A folded sheet hood carries a target mast on a robot. It needs stiffening across, near its middle. Datum: the underside of the hood's feet, on the centre line.

- Inside, the hood is 611 mm wide and its top is at 102.5 mm. The upper bends have an inside radius of 2.5 mm. At the bottom, the walls start to curve outward 5 mm above the datum. Where this part meets them, both walls have a window from 22 to 84 mm above the datum.
- A channel 68 mm wide and 20 mm deep runs under the top and ends against this part's face, at the middle. It brings 150 N, up to twice that in shocks.
- A lid must slide through below: 540 mm wide up to 30 mm high.
- Outdoors, painted with the hood.
- 200 a year.

An arch fits both demands: it braces the hood's corners and leaves the lid its passage. The opening is 560 mm wide up to 44 mm, then narrows over sloping haunches to a beam whose underside is at 79 mm.

The beam is 23.5 mm deep, just enough to cover the channel's end. Taken alone over 560 mm, it bends with 150 × 560 / 4 = 21 Nm. At 2.5 mm thick its section modulus is 230 mm³, so it sees 91 MPa, and 183 MPa in a shock. S235 stands that even before the welded top sheet helps.

The legs are 25.5 mm wide and stop 8 mm above the datum, 3 mm clear of the walls' lower bends. The top corners are rounded to 4 mm, so they pass inside the hood's bends and the edges lie close for welding. The windows leave each leg two stretches of wall to weld to, each about 14 mm long: one at its foot and one below the top corner.

It is a flat laser-cut piece.

CAD program (CadQuery, mm):

```python
"""Rack rib, drawn flat: X runs across the hood and Y up. The brief's datum lies at Y = 485 (RACK_FOOT_Z)."""

import cadquery as cq

EDGE_BREAK = 0.3  # open edges of sheets and tubes that are too large to tumble are brushed
RACK_SIDE = 308
RACK_TOP = 590
RACK_FOOT_Z = 485
RACK_T = 2.5
RIB_DEPTH = 26
RIB_LEG = 28
RIB_HAUNCH = 70

leg, lintel = RACK_SIDE - RIB_LEG, RACK_TOP - RIB_DEPTH
top, wall, bottom = RACK_TOP - RACK_T, RACK_SIDE - RACK_T, RACK_FOOT_Z + 8

half = [
    (wall, top),
    (wall, bottom),
    (leg, bottom),
    (leg, lintel - RIB_HAUNCH / 2),
    (leg - RIB_HAUNCH, lintel),
]

rib = (
    cq.Workplane("XY")
    .polyline(half + [(-x, y) for x, y in reversed(half)])
    .close()
    .extrude(RACK_T / 2, both=True)
)
rib = rib.edges("|Z").edges(">Y").fillet(4)
rib = (
    rib.edges("|Z")
    .edges(cq.selectors.BoxSelector((-leg - 1, bottom + 1, -RACK_T), (leg + 1, lintel + 1, RACK_T)))
    .fillet(10)
)
rib = rib.faces("|Z").edges().chamfer(EDGE_BREAK)

result = rib
```
